The camera of a quadcopter hangs between its two front posts, and this part holds it there. The posts are 5 mm across, 32.8 mm apart and 35 mm tall, between a lower deck and a top plate that is fitted last.

The camera is 29 mm wide over its two side bosses, which are threaded M2 on the tilt axis. Its body and bracket are 24.2 mm wide. The bracket's lower rear corner lies 11.6 mm below and 2.5 mm behind the axis. With its cap, the camera weighs 11 g.

The pilot sets the tilt by hand, from level to 50 degrees up, and it must stay there. Boards begin 24 mm behind the posts. We need 500 a year, without a mould if possible, and with no extra screws to the frame.

Two sleeves slide over the posts. They are as tall as the posts, so the top plate traps the mount and no screws are needed. Their bore is 5.2 mm and their wall 1.2 mm. That leaves 25.2 mm between them, enough for the 24.2 mm bracket.

A cheek 3.2 mm thick stands on each side, with 29 mm between the two. M2 screws through 2.2 mm holes clamp the camera by friction, so any tilt holds. The axis lies 10.5 mm behind the posts and 13 mm above the deck. The bracket's lower rear corner swings on √(11.6² + 2.5²) = 11.9 mm, so it clears the deck as the lens goes up. A sill 2.4 mm high ties the sleeves together.

I print it in PETG, which is tough enough and needs no mould. It stands on its sill, and the cheeks lean out less than 45 degrees, so it prints without supports. Sleeves and pivot holes are then drilled to size.

The part in CadQuery (millimetres):

```python
"""Camera mount. Two sleeves for the front posts, a sill between them, and on each a cheek: camera ear behind, lens guard in front."""

import cadquery as cq

SIDES = (-1, 1)
POST_X = 16.4
POST_D = 5
POST_L = 35
EAR_D = 7.6
M2_HOLE = 2.2
SLEEVE_BORE = POST_D + 0.2
BAY_W, CHEEK_T = 29, 3.2  # the bay takes the 29 mm camera size
PIVOT_BACK = 10.5
PIVOT_H = 13
CHEEK = [(-2, 0, 0), (4.5, 0, 0), (15.4, 12.6, 3.6), (2, 27.5, 0), (2, POST_L, 0), (-5, POST_L, 0),
         (-13.5, 32, 8), (-10.5, 18, 20), (-2, 6.5, 0)]
SILL_W, SILL_H, CHEEK_EDGE = 4.6, 2.4, 1

cheek = (
    cq.Workplane("YZ")
    .workplane(offset=-CHEEK_T / 2)
    .polyline([(y, z) for y, z, _ in CHEEK])
    .close()
    .extrude(CHEEK_T)
)
for y, z, radius in CHEEK:
    if radius:
        cheek = cheek.edges("|X").edges(cq.selectors.NearestToPointSelector((0, y, z))).fillet(radius)
cheek = cheek.edges("not |X").filter(lambda edge: edge.Center().y < -EAR_D / 2).fillet(CHEEK_EDGE)
cheek = cheek.cut(
    cq.Workplane("YZ")
    .workplane(offset=-CHEEK_T)
    .center(PIVOT_BACK, PIVOT_H)
    .circle(M2_HOLE / 2)
    .extrude(2 * CHEEK_T)
)

posts = [(side * POST_X, 0) for side in SIDES]
mount = cq.Workplane("XY").box(2 * POST_X, SILL_W, SILL_H, centered=(True, True, False))
mount = mount.union(cq.Workplane("XY").pushPoints(posts).circle(EAR_D / 2).extrude(POST_L))
for side in SIDES:
    mount = mount.union(cheek.translate((side * (BAY_W + CHEEK_T) / 2, 0, 0)))
mount = mount.cut(cq.Workplane("XY").pushPoints(posts).circle(SLEEVE_BORE / 2).extrude(POST_L))

result = mount
```
